When the door of our benchtop oven stands open at 90°, it tries to pull the cabinet's face forward. Please design the part that ties the face back to the base on the hinge side.

Sizes are x from the cabinet's left, y from its front and z from the bench. With inner sides at x 717, the face has a side return, flat at y 4–18, z 17–528, and the base a side rim, flat at y 20–451, z 19–37. Soft insulation begins at x 713.5.

The door weighs about 118 N at 277 mm from its pivots, which are at z 529 and 11; a hand may press 115 N on its edge, at 566 mm. The upper hinge, screwed on at z 503, is thus pulled forward with (118 × 277 + 115 × 566) / 518 = 189 N.

Dry indoor air, under 60 °C. 1,200 a year.

The load lies in the plane of the cabinet's side, where even thin sheet is stiff. There are only 3.5 mm between steel and insulation, so I use a flat plate of 1 mm DC01 without any flange. It is laser-cut, welded in, and powder-coated with the frame.

It reaches 330 mm back along the base and up to z 526, almost the full height of the return, so that it holds the face at the upper hinge as well. It overlaps the return by 12 mm and the rim by 17 mm, which is room for the welds, and keeps clear of both bends.

The moment shrinks toward the upper hinge, so the plate tapers. If it carried everything alone, its worst section would be at the upper hinge's screws, 26 mm below the pivot, where it is 30.5 mm wide: 6 × 189 × 26 / (1 × 30.5²) = 32 MPa. The corners are rounded to R2.

The model, in CadQuery:

```python
"""Gusset. Ties the hinge side of the frame back to the base against the open door's weight.
Drawn lying flat: x is the cabinet's y, y is the cabinet's z, and z = 0 is the cabinet's x 716, with z toward the return"""

import cadquery as cq

TOP = 533
FOOT_H = 15
BASE_T, BASE_RIM = 2, 22
DECK = FOOT_H + BASE_T
FRAME_RIM = 18
GUSSET_T = 1
GUSSET = (330, TOP - 7)
reach = GUSSET

front, low, (rear, high) = 3 * BASE_T, DECK + 3, reach
gusset = (
    cq.Workplane("XY")
    .polyline([(front, low), (rear, low), (rear, FOOT_H + BASE_RIM), (FRAME_RIM + 4, high), (front, high)])
    .close()
    .extrude(GUSSET_T)
    .edges("|Z")
    .fillet(2)
)

result = gusset
```
